This is the top of a portable chiller, and it's what people lift the unit by. Measure from the middle plane (x), the rear (y) and the floor (z).

The side shells end in an arched rim of radius 1,150, with its crest at y 145, z 334, and 86 mm either side of the middle. They offer M3 screws from the sides at x ±77.5, y 174, z 317.5, and threaded seats facing up at x ±66, y 53, z 329. In front, the cover ends at the underside of a sloping bezel, 3 mm thick. The bezel's outer face stands at 45 degrees, through y 303.7, z 267.7 on the middle plane, and is crowned across to a radius of 750.

A filler neck of 38 mm rises at y 47 to z 323, and fingers must be able to turn its 45 mm cap. Round the neck, four tank bosses end at z 291, at x ±24.5 and y 47 ±16, for 2.5 mm screws. A foam ring of 51 mm outside diameter seals upward there.

Under the grip, the shells form a pocket for the fingers. Its floor is at z 310, and its front wall, about 2 mm thick and centred on y 198, ends at z 331. The cover has to close the pocket's ends and lap its front wall.

A separate rounded liner goes under the grip. Its rear edge is at y 158.3, its top edge at z 337.5 and its inner floor at z 334. The hand pulls up with 330 N at y 174. Spills must run off through the notch in the shells' rear wall, 93 mm wide at z 286.5. We build 3,000 a year.

The hand's 330 N has to go from the liner to the two side screws. Three ribs under the grip end at z 334, right on the liner's floor, so the load presses the pieces together. At each side a lug 12 mm wide and about 4 mm thick carries a brass insert. It takes 165 N on some 31 mm2 beside the insert, or 5 MPa.

Flame-retardant PC-ABS, injection moulded and pulled upward, gives ribs, lugs and trough in one 3 mm piece. The opening for the fingers is a shut-off between the mould halves. Two things lie across the pull: the insert holes in the lugs, and the rear wall, whose outer face is hollow by about 1 mm beside the trough. So the mould also needs a slide at each side for the holes and one at the rear.

The trough is 84 mm wide at its floor, which leaves about 20 mm for fingers on each side of the cap. It runs out through the rear, so a spill has a way off the unit. The neck passes through a 41 mm hole, 1.5 mm clear all round, with a flat seat beneath for the foam ring. The tank screws are countersunk into the floor, and the shoulder screws sit in 7.6 mm recesses.

The part in CadQuery (millimetres):

```python
"""Cover."""

from math import radians, sqrt, tan
import cadquery as cq

X, Z = cq.Vector(1, 0, 0), cq.Vector(0, 0, 1)
SIDES = (-1, 1)
WALL = 3
GAP = 0.3
DRAFT = 1
RIM_X, TOP_R, TOP_Y, TOP_Z = 86, 1150, 145, 334
NOTCH_Z, NOTCH_X, NOTCH_LEAN = 286.5, 46.5, 13.5
PANEL = cq.Plane((0, 298, 262), (-1, 0, 0), (0, 1, 1))
BEZEL_CROWN = 8
BEZEL_R = 750
TROUGH_Z, TROUGH_X, TROUGH_LEAN = 294, 42, 9
GRIP_Y, GRIP_Z, POCKET_Z, POCKET_Y = 158, 334, 311, 198
GRIP_R = 6.5
POCKET_X = 49
LIP_Z = GRIP_Z - WALL + GRIP_R
LUG_X = 77.5
LUG_T = 4
LUG_W = 8.5
INSERT_D = 4
GRIP_LUG = (174, 317.5)
SHOULDER_X, SHOULDER_Y, SHOULDER_Z = 66, 53, 329
NECK_Y = 47
NECK_D = 38
TANK_SCREWS = [(s * 24.5, t * 16) for s in SIDES for t in SIDES]
GASKET_D = 51


def block(x0, x1, y0, y1, z0, z1):
    return cq.Workplane().box(x1 - x0, y1 - y0, z1 - z0, centered=False).translate((x0, y0, z0))


def rod(at, way, d, length, draft=0):
    """A pin, boss or hole that narrows along its way by the draft."""
    at = cq.Vector(at)
    if draft:
        solid = cq.Solid.makeCone(d / 2, d / 2 - length * tan(radians(draft)), length, at, way)
    else:
        solid = cq.Solid.makeCylinder(d / 2, length, at, way)
    return cq.Workplane(obj=solid)


def prism(plane, points, start, end):
    return cq.Workplane(plane).workplane(offset=start).polyline(points).close().extrude(end - start)


def pad(plane, w, h, r, length, draft=0):
    """A rounded rectangle that narrows from its plane by the draft."""
    less = length * tan(radians(draft))
    base = cq.Sketch().rect(w, h).vertices().fillet(r)
    end = cq.Sketch().rect(w - 2 * less, h - 2 * less).vertices().fillet(max(r - less, 0.5))
    return cq.Workplane(plane).placeSketch(base, end.moved(cq.Location(cq.Vector(0, 0, length)))).loft(ruled=True)


def turned(points):
    return cq.Workplane("XZ").polyline(points).close().revolve(360, (0, 0, 0), (0, 1, 0))


def lug(at, toward, length, width=LUG_W):
    """A drafted lug with a hole for an insert; it runs from behind a shell's screw boss toward its own piece."""
    way = X * -1 if at[0] > 0 else X
    foot = cq.Vector(at) + way * (LUG_T / 2 + 0.05) - toward * (width / 2)
    return pad(cq.Plane(foot, X, toward), LUG_T - 0.1, width, 0.6, length, -0.55).cut(rod(at, way, INSERT_D, LUG_T + 1))


def rim_section():
    return cq.Workplane("XZ", origin=(0, TOP_Y, TOP_Z))


def arched(section):
    """A cross section, measured from the shells' rim, swept along the arch of the top."""
    return section.revolve(20, (0, -TOP_R, 0), (1, -TOP_R, 0)).rotate(
        (0, TOP_Y, TOP_Z - TOP_R), (1, TOP_Y, TOP_Z - TOP_R), -10
    )


def crown(depth):
    """The cover's top: chamfered rims, shoulders and a raised, crowned middle."""
    half = [(85.8 - depth, -20), (85.4 - depth, 2.5 - depth / 2), (81 - depth / 3, 5.5 - depth), (58 - depth / 3, 9 - depth), (56 - depth / 3, 10.5 - depth)]
    sides = half[::-1] + [(-x, z) for x, z in half]
    return arched(rim_section().polyline(sides).threePointArc((0, 13.5 - depth), sides[0]).close())


def over_rim(lift):
    points = [(-RIM_X - 25, lift - 3), (-55, lift + 3.7), (55, lift + 3.7), (RIM_X + 25, lift - 3), (RIM_X + 25, 70), (-RIM_X - 25, 70)]
    return arched(rim_section().polyline(points).close())


def over_bezel(depth):
    """All above the bezel's crowned face, in the frame of the sloping panel."""
    left, middle, right = [(x, BEZEL_CROWN - BEZEL_R + sqrt((BEZEL_R - depth) ** 2 - x * x)) for x in (-125, 0, 125)]
    return (
        cq.Workplane("XZ", origin=(0, -60, 0))
        .moveTo(*left)
        .threePointArc(middle, right)
        .lineTo(125, 150)
        .lineTo(-125, 150)
        .close()
        .extrude(-240)
    )


def vee(half, z, lean, y0, y1):
    top = half + (360 - z) * tan(radians(lean))
    return prism("XZ", [(-half, z), (half, z), (top, 360), (-top, 360)], -y1, -y0)


def trough(depth):
    """The hollow along the cover; its floor rises toward the grip."""
    floor = [(-5, TROUGH_Z), (70, TROUGH_Z), (84, TROUGH_Z + 12)]
    points = [
        *[(y, z - depth) for y, z in floor],
        (GRIP_Y - 2 - depth / 11.5, POCKET_Z - depth),
        (GRIP_Y + 0.7, 342),
        (GRIP_Y + 14, 357),
        (-5, 357),
    ]
    bends = cq.selectors.BoxSelector((60, 200, -1), (90, 350, 1)) + cq.selectors.BoxSelector((150, 341, -1), (165, 343, 1))
    profile = cq.Sketch().polygon(points + points[:1]).vertices(bends).fillet(12)
    return (
        cq.Workplane("YZ", origin=(-70, 0, 0))
        .placeSketch(profile)
        .extrude(140)
        .intersect(vee(TROUGH_X + depth - 10 * tan(radians(TROUGH_LEAN)), TROUGH_Z - 10, TROUGH_LEAN, -10, 170))
        .edges()
        .filter(lambda e: max(v.Z for v in e.Vertices()) < POCKET_Z + 1 and abs(e.Center().x) > 30)
        .fillet(2 + depth)
    )


def countersink(d):
    return turned([(0, 1), (d, 1), (d, 0), (d / 2 + 0.3, 0.3 - d / 2), (d / 2 + 0.3, -WALL - 0.5), (0, -WALL - 0.5)])


def cover_end(inset, proud):
    """The cover's rear wall, which fills the notch of the shells and follows their flare."""
    notch = vee(NOTCH_X - 0.8 * inset, NOTCH_Z + 0.2 + inset, NOTCH_LEAN, 0, 20).intersect(block(-70, 70, 0, 20, 280, 333))
    flare = [(12.5, 280), (13.2, 345), *[(y - proud, z) for y, z in ((8.8, 345), (8.8, 328), (11, 311), (8.5, 280))]]
    return crown(0).intersect(over_rim(inset)).union(notch).intersect(prism("YZ", flare, -90, 90))


def finger_opening():
    return prism("YZ", [(GRIP_Y - 3.5, 300), (180, 300), (180, LIP_Z), (GRIP_Y - 0.2, LIP_Z)], -60, 60)


under = trough(WALL).cut(finger_opening())
under = under.union(rod((0, NECK_Y, TROUGH_Z - WALL), Z, GASKET_D + 1, WALL, -DRAFT))  # a flat seat for the gasket
under = under.union(prism("YZ", [(GRIP_Y - 1, LIP_Z), (GRIP_Y + 3.3, LIP_Z), (GRIP_Y + 3.6, 341), (GRIP_Y + 8, 347), (GRIP_Y - 1, 347)], -50, 50))
for y in (GRIP_LUG[0] - 4.5, GRIP_LUG[0], GRIP_LUG[0] + 4.5):  # ribs that the liner bears on
    half = [(50, GRIP_Z), (LUG_X - 1, GRIP_Z - 4), (LUG_X + 6, 349)]
    rib = prism("YZ", [(y - 0.9, GRIP_Z - 5), (y + 0.9, GRIP_Z - 5), (y + 1.15, 350), (y - 1.15, 350)], -84, 84)
    under = under.union(rib.intersect(prism("XZ", [(s * x, z) for s in SIDES for x, z in half[::s]], -300, 0)))
lap = prism("YZ", [(POCKET_Y + y, z) for y, z in ((2, 327), (3.5, 327), (3.8, 350), (1.7, 350))], -60, 60)
under = under.union(lap.intersect(vee(POCKET_X + 3, 326, DRAFT, 190, 210)))  # laps the pocket's front wall
pocket = [(GRIP_Y - 5, POCKET_Z), *[(POCKET_Y + y, z) for y, z in ((-10, POCKET_Z), (-4.5, 313.5), (-2, 319), (-1.8, 332), (2.7, 332), (2.7, 350))], (GRIP_Y - 5.5, 350)]
for s in SIDES:
    wall = [(s * (POCKET_X + x), z) for x, z in ((0.4, POCKET_Z - 1), (1.7, POCKET_Z - 1), (2.1, 349), (0, 349))]  # shuts the pocket's end
    under = under.union(prism("XZ", wall, -210, -150).intersect(prism("YZ", pocket, -60, 60)))
    under = under.union(lug((s * LUG_X, *GRIP_LUG), Z, 30, 12))
    under = under.union(rod((s * SHOULDER_X, SHOULDER_Y, SHOULDER_Z), Z, 11.4, 12, -DRAFT))
under = under.cut(block(-90, 90, -10, 240, 325, 380).cut(crown(WALL / 2)))

cover = crown(0).cut(crown(WALL)).intersect(over_rim(GAP)).union(under)
cover = cover.cut(block(-90, 90, -60, 12, 270, 380))
cover = cover.cut(cq.Workplane(obj=over_bezel(WALL + GAP).val().moved(PANEL.location)))
cover = cover.union(cover_end(GAP, 0)).union(cover_end(2, 0.8)).cut(trough(0))
for s in SIDES:
    bevel = cq.Wire.makePolygon([cq.Vector(s * 40, y, z) for y, z in ((6, 334), (13, 341.5), (6, 341.5))], close=True)
    cover = cover.cut(cq.Workplane(obj=cq.Solid.extrudeLinear(bevel, [], cq.Vector(s * 50, 0, -8.3))))
    cover = cover.cut(rod((s * SHOULDER_X, SHOULDER_Y, SHOULDER_Z + 2.5), Z, 7.6, 12, -DRAFT))
    cover = cover.cut(rod((s * SHOULDER_X, SHOULDER_Y, SHOULDER_Z), Z, 3.6, 3))
cover = cover.cut(rod((0, NECK_Y, TROUGH_Z - 4), Z, NECK_D + 3, 5))
for x, y in TANK_SCREWS:
    cover = cover.cut(countersink(2.5).translate((x, NECK_Y + y, TROUGH_Z - 0.3)))

result = cover
```
